Design the worm that turns one spindle of a two-spindle rotary table through a 45-tooth bronze wheel of module 2.5, 72 mm from its axis, passes the drive on to the second spindle's worm, and holds the spindle when power fails, with friction at rest of 0.1. Along its axis from the mesh, one side carries a 20 x 42 x 12 ball bearing from 46 mm and a 16 mm wide spur gear, bored 17 mm with a 5 mm key, from 112 mm; the other carries two 17 x 40 x 12 thrust bearings from 75 mm, an M17 x 1 locknut, and a coupling bored 15 mm from 113 mm. It goes in through a 42 mm bore, runs in oil at up to 1500 rpm with 13.6 N m at the motor's peak, takes 375 / 0.05625 = 6.7 kN of thrust, and must let play be reset by shifting it up to 2 mm each way; 30 a year.

Shifting a worm changes its play only if the thread's thickness varies along it. The two flanks therefore have leads of 7.74 and 7.97 mm, and the thread thickens by 0.03 mm per millimetre toward the thrust bearings.

The single-start thread has a 31.5 mm reference diameter, which fills the centre distance. Its lead angle of 4.5° is below the 5.7° at which friction of 0.1 stops locking. The 36.5 mm tips pass the 42 mm bore. Full thread reaches 20.75 mm each side of the mesh.

The shaft steps down from 24 mm to each seat, with one shoulder for the ball bearing and one for the thrust pair. At peak torque the 15 mm coupling end sees 16 x 13,600 / (π x 15³) = 21 N/mm².

31CrMoV9 is turned, threaded and nitrided, which distorts it little. The seats are then ground, and the thread is lapped with its wheel.

CAD program (CadQuery, mm):

```python
"""Lead worm."""

from math import pi, radians, tan
import cadquery as cq

ROOT_R = 0.5  # in the corners of the shoulders and the key seat
EDGE = 0.5
NIP = 0.2

# A single-start, right-hand, dual-lead worm. Shifting the worm along its axis sets the backlash.
MODULE = 2.5
WORM_D = 31.5
FLOATING = 46  # from the mesh to the floating bearing's shoulder
TAPER = 0.03  # the thread thickens by so much a millimetre toward +z
PRESSURE_ANGLE = 20
TIP_D = WORM_D + 2 * MODULE
ROOT_D = WORM_D - 2.5 * MODULE
LEAD = pi * MODULE

BEARING_WIDTH = 12
THRUST_BORE = 17
FLOATING_SEAT = 20.01  # the k5 shaft that a bearing is pressed onto
SPUR_WIDTH = 16
WORM_HALF = 27
WORM_BODY_D = 24
THRUST_AT = 75
THRUST_END = THRUST_AT + 2 * BEARING_WIDTH
THREAD_END, COUPLED_END, COUPLED_D = THRUST_END + 12, 125, 15
ROTARY_GEAR_AT = -112
GEAR_BORE = 17
CIRCLIP_GROOVE = (19, 1.3)
KEY_WIDTH, KEY_LENGTH, KEY_IN_SHAFT = 5, 14, 3
TAP_D, TAP_PITCH, TAP_DEPTH = 6, 1, 13


def flank(side, r, turns):
    """The z of the groove's upper (1) or lower (-1) flank at that radius, so many turns from the mesh."""
    flank_lead = LEAD * (1 - side * TAPER / 2)
    return side * (LEAD / 4 + (r - WORM_D / 2) * tan(radians(PRESSURE_ANGLE))) + turns * flank_lead


def worm_groove(turn):
    """One turn of the groove, which narrows as the thread thickens."""
    root, mouth = ROOT_D / 2, TIP_D / 2 + 0.5
    helix = cq.Wire.makeHelix(LEAD, LEAD, WORM_D / 2, center=cq.Vector(0, 0, turn * LEAD))
    sections = cq.Workplane("XZ")
    for turns in (turn, turn + 1):
        corners = [(r, flank(side, r, turns)) for r, side in ((root, -1), (mouth, -1), (mouth, 1), (root, 1))]
        sections = sections.polyline(corners).close()
    return sections.sweep(cq.Workplane(obj=helix), multisection=True, isFrenet=True)


start = ROTARY_GEAR_AT - SPUR_WIDTH + NIP
shoulder = -FLOATING
land = WORM_HALF - (TIP_D - WORM_BODY_D) / 2

# The turned blank, as (diameter, z). The thread runs out on a cone at each end.
profile = [
    (0, start),
    (GEAR_BORE - 2 * EDGE, start),
    (GEAR_BORE, start + EDGE),
    (GEAR_BORE, ROTARY_GEAR_AT),
    (FLOATING_SEAT, ROTARY_GEAR_AT),
    (FLOATING_SEAT, shoulder),
    (WORM_BODY_D, shoulder),
    (WORM_BODY_D, -WORM_HALF),
    (TIP_D, -land),
    (TIP_D, land),
    (WORM_BODY_D, WORM_HALF),
    (WORM_BODY_D, THRUST_AT),
    (THRUST_BORE, THRUST_AT),
    (THRUST_BORE, THREAD_END),
    (COUPLED_D, THREAD_END),
    (COUPLED_D, COUPLED_END - EDGE),
    (COUPLED_D - 2 * EDGE, COUPLED_END),
    (0, COUPLED_END),
]
feet = [(GEAR_BORE, ROTARY_GEAR_AT), (FLOATING_SEAT, shoulder), (THRUST_BORE, THRUST_AT)]


def at_foot(edge):
    """Whether a circular edge lies at the foot of a shoulder."""
    return any(abs(2 * edge.radius() - d) < 1e-3 and abs(edge.Center().z - z) < 1e-3 for d, z in feet)


shaft = (
    cq.Workplane("YZ")
    .polyline([(d / 2, z) for d, z in profile])
    .close()
    .revolve(360, (0, 0, 0), (0, 1, 0))
    .edges("%CIRCLE")
    .filter(at_foot)
    .fillet(ROOT_R)
)

turns = round(WORM_HALF / LEAD) + 1
for turn in range(-turns, turns):
    shaft = shaft.cut(worm_groove(turn))

# Circlip groove beside the floating bearing
circlip = shoulder - BEARING_WIDTH
shaft = shaft.cut(
    cq.Workplane("XY", origin=(0, 0, circlip - CIRCLIP_GROOVE[1]))
    .circle(WORM_BODY_D / 2)
    .circle(CIRCLIP_GROOVE[0] / 2)
    .extrude(CIRCLIP_GROOVE[1])
)

# Key seat for the gear
key_floor = GEAR_BORE / 2 - KEY_IN_SHAFT
key_seat = (
    cq.Workplane("YZ", origin=(key_floor, 0, ROTARY_GEAR_AT - SPUR_WIDTH / 2))
    .slot2D(KEY_LENGTH, KEY_WIDTH, 90)
    .extrude(GEAR_BORE - key_floor)
    .faces("<X")
    .edges()
    .fillet(ROOT_R)
)
shaft = shaft.cut(key_seat)

# Tapped hole in the gear end. The drill goes two pitches deeper than the tap.
gear_end = cq.Workplane("XY", origin=(0, 0, start))
gear_end_tap = gear_end.circle(TAP_D / 2).extrude(TAP_DEPTH).union(
    cq.Workplane("XY", origin=(0, 0, start))
    .circle((TAP_D - TAP_PITCH) / 2)
    .extrude(TAP_DEPTH + 2 * TAP_PITCH)
)
shaft = shaft.cut(gear_end_tap)

result = shaft
```
